- Lower half of a greased right-angle gear box in a 1:10 model car; 2 a year. Datum: where the shaft axes cross; x across, y along, z up.
- Cross shaft: two bearings 10 x 15 x 4, flanges 16.5 x 0.8, inner flange faces at x = ±10.65.
- Long shaft: two bearings 5 x 11 x 4, flanges 12.6 x 0.8, outer flange faces at y = 19.2 and 27.9.
- Turning inside: differential 25.6 diameter, x = ±10.3; crown gear 37.1 diameter, x = 4.9 to 10.3; pinion 16.6 diameter, from y = 14.6.
- Cover: parts at z = 0; holes 3.4 at (±19, ±22.5), 3 mm dowels at (-11, -23.5) and (11, 23.5).
- Floor plate: top at z = -22; holes 3.4 at (±7, ±17), 3 mm dowels at (0, ±17), 4 high.
- Keep clear: arm lugs 8 diameter about x = ±20, z = -16; braces beyond y = ±22, up to z = -12.
- Pinion torque: 0.48 Nm peak. Track dust outside.

The case must hold two crossing shafts in mesh and keep grease in. At 0.48 Nm the pinion's teeth push with 0.48 / 6.3 mm = 76 N, so accuracy matters more than strength: 6061, milled from a block.

Each bearing's seat is split at z = 0. The seats are therefore bored to 15.01 and 11.01 with the cover dowelled and screwed on, and the two stay a pair. The wall from y = 20 to 27 stands between the long shaft's two flanges, and the cross shaft's flanges run between the side walls; each shaft has 0.1 end play.

The pocket is 14.5 deep. Only the crown gear needs more, so a narrow slot goes down to 19.2 and leaves 2.8 of floor beneath it. Elsewhere the floor is 7.5 thick, enough for the threads from below.

The clamp screws sit in four corner ears outside the pocket. The ears end at z = -11, 1 mm above the arms and braces, and between them the case narrows to 31. Chamfers along the seam lead the flanges in.

The model, in build123d:

```python
"""Gear case."""

from functools import cache
from build123d import *

SHAFT_Z = 40  # differentials, centre shaft and motor
M3 = 3
LEAD_IN = 0.3
GRIP = 0.02
DOWEL_D = 3
DOWEL_DEEP = 5.5
DOWEL_TIGHT, DOWEL_SLIP = DOWEL_D - GRIP, DOWEL_D + GRIP
HUB_BEARING = (5, 11, 4, 12.6)  # MF115, in the hubs and on the centre shaft
DIFF_BEARING = (10, 15, 4, 16.5)  # F6700
SEAT_PLAY = 0.01  # the split seats are H7, and are bored with case and cover dowelled and screwed together; the two stay a pair
DIFF_BEARING_SEAT, SHAFT_BEARING_SEAT = DIFF_BEARING[1] + SEAT_PLAY, HUB_BEARING[1] + SEAT_PLAY
CHASSIS_Z, CHASSIS_T = 14, 4
FLOOR_Z = CHASSIS_Z + CHASSIS_T
CASE_HALF, KEEL_Y = 15.5, 22
EAR_HALF, EAR_Y0, CASE_Y, EAR_R = 22, 18, 27, 3.5
CASE_EAR_H = 11
POCKET_X, POCKET_Y, POCKET_DEEP, POCKET_R = 11.5, 20, 14.5, 3.5
CROWN_SLOT_X, CROWN_SLOT_Y, CROWN_SLOT_DEEP = 3, 14, 19.2
CLAMP_SCREWS = [(x, y) for x in (-19, 19) for y in (-22.5, 22.5)]
KEEL_SCREWS = [(x, y) for x in (-7, 7) for y in (-17, 17)]
SEAM_DOWELS, KEEL_DOWELS, SEAM_CHAMFER = [(-11, -23.5), (11, 23.5)], [(0, -17), (0, 17)], 0.4
CUT = Mode.SUBTRACT
X, Y, Z = (1, 0, 0), (0, 1, 0), (0, 0, 1)


def block(x0, x1, y0, y1, z0, z1, mode=Mode.ADD):
    with Locations(((x0 + x1) / 2, (y0 + y1) / 2, (z0 + z1) / 2)):
        Box(abs(x1 - x0), abs(y1 - y0), abs(z1 - z0), mode=mode)


def boss(start, way, d, length, mode=Mode.ADD):
    with Locations(Plane(start, z_dir=way).location):
        Cylinder(d / 2, length, align=(Align.CENTER, Align.CENTER, Align.MIN), mode=mode)


def hole(start, way, d, depth):
    boss(start, way, d, depth, CUT)


def through(centre, way, d, length=80):
    hole(Vector(centre) - Vector(way) * length / 2, way, d, length)


def lead_in(mouth, way, d):
    """Chamfers the mouth of a bore that runs along way."""
    with Locations(Plane(mouth, z_dir=way).location):
        Cone(d / 2 + LEAD_IN, d / 2 - LEAD_IN, 2 * LEAD_IN, align=(Align.CENTER, Align.CENTER, Align.MIN), mode=CUT)


def outline(corners):
    """A closed outline; a corner (u, v, r) is rounded."""
    with BuildSketch(mode=Mode.PRIVATE) as sketch:
        area = sum(a[0] * b[1] - b[0] * a[1] for a, b in zip(corners, [*corners[1:], corners[0]]))
        Polygon(*[c[:2] for c in (corners if area > 0 else corners[::-1])], align=None)
        for c in corners:
            if len(c) > 2 and c[2]:
                fillet(sketch.vertices().sort_by_distance((c[0], c[1], 0))[0], c[2])
    return sketch.sketch


def both_sides(half):
    """The corners of the +x side, and their mirror images."""
    return [*half, *[(-c[0], *c[1:]) for c in reversed(half) if c[0]]]


def oblong(u0, u1, v0, v1, r=0):
    return outline([(u0, v0, r), (u1, v0, r), (u1, v1, r), (u0, v1, r)])


def along_z(sketch, z0, z1, mode=Mode.ADD):
    extrude(Plane.XY.offset(z0) * sketch, z1 - z0, dir=Z, mode=mode)


def along_x(sketch, x0, x1, mode=Mode.ADD):
    """The sketch lies in y and z."""
    extrude(Plane.YZ.offset(x0) * sketch, x1 - x0, dir=X, mode=mode)


def case_plan(end):
    """The waisted plan of a gear case, with an ear at each corner."""
    return outline(both_sides([(EAR_HALF, -end), (EAR_HALF, -EAR_Y0), (CASE_HALF, -EAR_Y0, EAR_R), (CASE_HALF, EAR_Y0, EAR_R), (EAR_HALF, EAR_Y0),
                               (EAR_HALF, end)]))


def case_pocket(grown=0):
    return oblong(-POCKET_X - grown, POCKET_X + grown, -POCKET_Y - grown, POCKET_Y + grown, POCKET_R + grown)


def case_room(way, dowel_hole):
    """The pocket, the crown gear's slot, the bearing seats and the dowels' holes, above (1) or below (-1) the seam. Chamfers lead the flanges in."""
    c = SEAM_CHAMFER
    along_z(case_pocket(), *sorted((0, way * POCKET_DEEP)), mode=CUT)
    extrude(Plane((0, 0, 0), X, (0, 0, way)) * case_pocket(c), c, taper=45, mode=CUT)
    along_x(outline([(CASE_Y - c, 0), (CASE_Y, 0), (CASE_Y, way * c)]), -EAR_HALF, EAR_HALF, CUT)
    along_z(oblong(CROWN_SLOT_X, POCKET_X, -CROWN_SLOT_Y, CROWN_SLOT_Y, POCKET_R), *sorted((0, way * CROWN_SLOT_DEEP)), mode=CUT)
    through((0, 0, 0), X, DIFF_BEARING_SEAT)
    hole((0, POCKET_Y - 1, 0), Y, SHAFT_BEARING_SEAT, CASE_Y)
    for point in SEAM_DOWELS:
        hole((*point, 0), (0, 0, way), dowel_hole, DOWEL_DEEP)
        lead_in((*point, 0), (0, 0, way), dowel_hole)


@cache
def make_gear_case():
    bottom = FLOOR_Z - SHAFT_Z
    with BuildPart() as case:
        along_z(case_plan(CASE_Y), -CASE_EAR_H, 0)
        block(-CASE_HALF, CASE_HALF, -KEEL_Y, KEEL_Y, bottom, -CASE_EAR_H)
        case_room(-1, DOWEL_TIGHT)
        with Locations(*CLAMP_SCREWS, *KEEL_SCREWS):
            Hole(M3 / 2)
        for point in KEEL_DOWELS:
            hole((*point, bottom), Z, DOWEL_SLIP, -bottom)
            lead_in((*point, bottom), Z, DOWEL_SLIP)
    return case.part


result = make_gear_case()
```
